- The rear half of a cover over a robot's pan motor and bearing housing. The front half meets it on the pan axis.
- Datum: the pan axis; y to the rear, heights from the floor.
- A 28.5 mm shaft turns on the axis and passes up through the cover.
- Spacers with M4 threads end at z = 870, at (−88, 20) and (±45, 72).
- Inside: motor up to z = 866, out to x = 77; housing up to z = 858.
- Above: a turning disc of 58 mm radius, with its underside at z = 874.
- Below: the torso's roof at z = 826.
- A button pod begins at y = 116.
- It keeps out dust and fingers and carries nothing else. Indoors, 20 a year.

Only 4 mm lie between the spacers' ends and the turning disc, so the top must be thin and flat. A 2 mm 5052-H32 sheet, laser-cut, bent down on three sides and powder-coated, puts its face at z = 872 and leaves 2 mm under the disc.

The screw heads are taller than that gap. All three spacers stand at least 84 mm from the axis, well outside the disc's 58 mm.

Parting the cover at the shaft lets it open with the shaft and disc in place. This half stops 0.25 mm behind the axis, and its share of a 36 mm hole leaves 3.75 mm round the shaft.

The walls are 45 mm high and end 1 mm above the roof. The cover is 252 mm wide and reaches to y = 90, 26 mm short of the pod, so there is room to slide it back and open it. To come out from under the disc it would have to slide 55 mm, as the disc reaches √(58² − 18²) = 55 mm back at the hole's edges, so it goes on before the disc.

The part in CadQuery (millimetres):

```python
"""Rear neck box. z = 0 is its upper face, 872 above the floor, and the pan axis stands at y = -4."""

import cadquery as cq

SHEET_T = 2
BEND_R = 2.5
BOX = (252, 172, 45)
BOX_Y = 4
BOX_SPACERS = [(-78, -48), (78, -48), (-88, 20), (-45, 72), (45, 72)]
CLEAR = {3: 3.4, 4: 4.5, 5: 5.5, 6: 6.6}
SIDES = (-1, 1)


def folded(plane, width, height, reach, t=SHEET_T, r=BEND_R):
    """A channel of bent sheet, open below, that runs reach to both sides of the plane."""
    a, b = width / 2, r + t
    return (
        cq.Workplane(plane)
        .moveTo(-a, -height)
        .lineTo(-a, -b)
        .tangentArcPoint((b, b))
        .lineTo(a - b, 0)
        .tangentArcPoint((b, -b))
        .lineTo(a, -height)
        .lineTo(a - t, -height)
        .lineTo(a - t, -b)
        .tangentArcPoint((-r, r))
        .lineTo(b - a, -t)
        .tangentArcPoint((-r, -r))
        .lineTo(t - a, -height)
        .close()
        .extrude(reach, both=True)
    )


w, length, h = BOX
x, y, bend = w / 2 - SHEET_T / 2, length / 2 - SHEET_T / 2, BEND_R + SHEET_T

box = folded("XZ", w, h, length / 2 - bend - 1)
box = box.union(folded("YZ", length, h, w / 2 - bend - 1))

floor = cq.Workplane("XY", origin=(0, 0, -h))
box = box.union(
    floor.pushPoints([(0, s * y) for s in SIDES])
    .box(w, SHEET_T, h - bend - 1, centered=(True, True, False))
)
box = box.union(
    floor.pushPoints([(s * x, 0) for s in SIDES])
    .box(SHEET_T, length - 2 * SHEET_T - 1, h - bend - 1, centered=(True, True, False))
)

for points, d in (([(0, 0)], 36), (BOX_SPACERS, CLEAR[4])):
    box = box.cut(
        cq.Workplane("XY")
        .pushPoints([(a, b - BOX_Y) for a, b in points])
        .circle(d / 2)
        .extrude(-SHEET_T)
    )

rear = (
    cq.Workplane("XY")
    .box(w + 2, length, h + 2, centered=(True, False, False))
    .translate((0, 0.25 - BOX_Y, -h - 1))
)
result = box.intersect(rear)
```
